- Thumb grip on top of a transmitter's control stick; two on each transmitter, so 60,000 a year.
- Datum: the shoulder of the stick's stem, z = 0, on the stem's axis.
- The stem is 6.8 mm thick below the shoulder. Above it stands a spigot 6 mm long and 5.04 mm in diameter, slightly tapered at its end. Four small crush ribs make it 5.24 mm across.
- The stick tilts 25.7° to every side about a point 23 mm below the shoulder.
- When upright, the shoulder stands 6.2 mm above the rim of a round well, 36 mm wide, in the transmitter's top.
- A thumb moves it with about 1 N, often damp, and must not slip off.

A thumb pushes sideways from the top, so the cap is a mushroom: 16.8 mm across at its widest line, 7.2 mm at the neck, 13.5 mm high to its crown. The neck just covers the 6.8 mm stem, and the narrow underside stays clear of the well's rim at full tilt.

It is moulded in ABS and parted at the widest line, so both halves of the mould draw straight. The bore is 5 mm wide and 6.3 mm deep, with a 0.3 mm lead-in. The spigot's ribs are crushed by 0.12 mm a side, which holds the cap without glue or a screw.

A solid knob this thick would sink as it cools. A central core runs up to 1.8 mm below the crown, and eighteen blind holes in two rings thin the rest. Those holes and fifteen raised pips also give the thumb its grip.

The part in OpenSCAD (millimetres):

```openscad
// Stick cap.

$fn = 96;

DRAFT = 1;  // on tall moulded walls
STEM_D = 7;
SPIGOT_D = 5;
SPIGOT_L = 6;
CAP_D = 16.8;
CAP_WAIST = 9.5;
CAP_TOP = 13.5;
CAP_HOLES = [[4.2, 8, 7.5], [6.7, 10, 9.2]];  // radius, count, floor
CAP_HOLE_D = 1.9;

radius = CAP_D / 2;
neck = STEM_D / 2 + 0.1;
eps = 0.01;

// Angle turned by an arc that leaves start along tangent and ends at end.
function tangent_sweep(start, end, tangent) =
    let (d = end - start)
    2 * atan2(tangent.x * d.y - tangent.y * d.x, tangent * d);

// Angle turned by an arc that rises by sagitta above its chord.
function sagitta_sweep(start, end, sagitta) = 4 * atan(2 * sagitta / norm(end - start));

// Points between start and end on an arc, counterclockwise for a positive sweep.
function arc(start, end, sweep, steps = 32) =
    let (
        d = end - start,
        centre = (start + end) / 2 + [-d.y, d.x] / (2 * tan(sweep / 2)),
        v = start - centre
    )
    [for (i = [1 : steps - 1])
        let (a = sweep * i / steps)
        centre + [v.x * cos(a) - v.y * sin(a), v.x * sin(a) + v.y * cos(a)]];

// Post or pin that narrows as it rises.
module drafted(bottom_d, height, draft) {
    cylinder(h = height, r1 = bottom_d / 2, r2 = bottom_d / 2 - height * tan(draft));
}

module polar(ring, count, start = 0) {
    for (i = [0 : count - 1])
        rotate([0, 0, start + i * 360 / count])
            translate([ring, 0, 0])
                children();
}

module cap_body() {
    stem = [neck + 0.1, 3.5];
    waist = [radius, CAP_WAIST];
    rim = [radius - 1.5, CAP_WAIST + 2.2];
    top = [0, CAP_TOP];

    rotate_extrude()
        polygon(concat(
            [[0, 0], [neck, 0], stem],
            arc(stem, waist, -tangent_sweep(waist, stem, [-0.03, -1])),
            [waist],
            arc(waist, rim, tangent_sweep(waist, rim, [-0.03, 1])),
            [rim],
            arc(rim, top, sagitta_sweep(rim, top, 0.45)),
            [top]
        ));
}

difference() {
    union() {
        difference() {
            cap_body();
            for (hole = CAP_HOLES)
                translate([0, 0, hole[2]])
                    polar(hole[0], hole[1], 180 / hole[1])
                        cylinder(h = CAP_TOP - hole[2], r1 = CAP_HOLE_D / 2 - 0.1, r2 = CAP_HOLE_D / 2);
        }
        // pips for the thumb
        for (pip = [[0, 1, CAP_TOP], [2.3, 4, CAP_TOP - 0.2], [6.3, 10, CAP_TOP - 1.5]])
            translate([0, 0, pip[2] - 0.6])
                polar(pip[0], pip[1])
                    cylinder(h = 1.2, r1 = 0.7, r2 = 0.3);
    }
    translate([0, 0, -eps])
        cylinder(h = SPIGOT_L + 0.3 + eps, r = SPIGOT_D / 2);
    translate([0, 0, -eps])
        cylinder(h = 0.3 + eps, r1 = SPIGOT_D / 2 + 0.2, r2 = SPIGOT_D / 2);
    drafted(2.8, CAP_TOP - 1.8, DRAFT);  // cored
}
```
